A double-acting air cylinder needs the tube in which its piston runs. Magnetic switches outside the tube must sense a magnet on the piston.

Requirements, measured from either end:
- Bore 63 H8, for a rubber piston seal that stands 64.2 mm across before it enters.
- Piston 22.5 mm long, travelling 125.5 mm between the covers' spigots.
- Each spigot is 62.92 mm across and enters 6.5 mm. Its O-ring groove starts 3.3 mm in.
- Four tie rods pass outside, their inner sides 40.25 mm from the axis. They clamp the tube endwise with 20 kN.
- 1.5 MPa proof pressure; 5 to 60 °C; greased once, for life.
- 10,000 a year, in several lengths.

The length follows from the stack: 125.5 + 22.5 + 2 × 6.5 = 161 mm. Several lengths are wanted, so I saw them from one drawn tube.

6063-T6 aluminium lets the magnet's field through, which mild steel would not. With 69 mm outside, the wall is 3 mm and hoop stress at proof is 16 MPa. The bore is hard anodised and polished for the sliding seal.

Each mouth opens to 65.2 mm through a 20° lead-in, 1 mm wider than the free seal, so the seal is squeezed in gradually and not cut. The lead-in is 3 mm long and ends before the O-ring groove at 3.3 mm, so the O-ring seals on the full bore. The clamp load bears on the ring left outside the mouth, 402 mm², at 50 MPa.

The model, in OpenSCAD:

```openscad
// Barrel.

$fn = 192;

BORE = 63;
STROKE = 125;
TRAVEL = STROKE + 0.5; // the middle of the stroke's tolerance, +1/0
LEAD_ANGLE = 20; // of the ramps that a seal is pushed over
LEAD_TAN = tan(LEAD_ANGLE);
SPIGOT_H = 6.5;
PISTON_W = 22.5;
BARREL_D = 69; // drawn cylinder tube, 63 H8 inside once it is anodised and polished
BARREL_L = TRAVEL + PISTON_W + 2 * SPIGOT_H;
BARREL_LEAD = 3;
BARREL_MOUTH = BORE + 2 * BARREL_LEAD * LEAD_TAN; // 1 wider than the piston seal stands on its piston

// Revolves an outline of [diameter, height] about the upright.
module turned(outline) {
    rotate_extrude()
        polygon([for (p = outline) [p[0] / 2, p[1]]]);
}

turned([
    [BARREL_MOUTH, 0],
    [BARREL_D, 0],
    [BARREL_D, BARREL_L],
    [BARREL_MOUTH, BARREL_L],
    [BORE, BARREL_L - BARREL_LEAD],
    [BORE, BARREL_LEAD]
]);
```
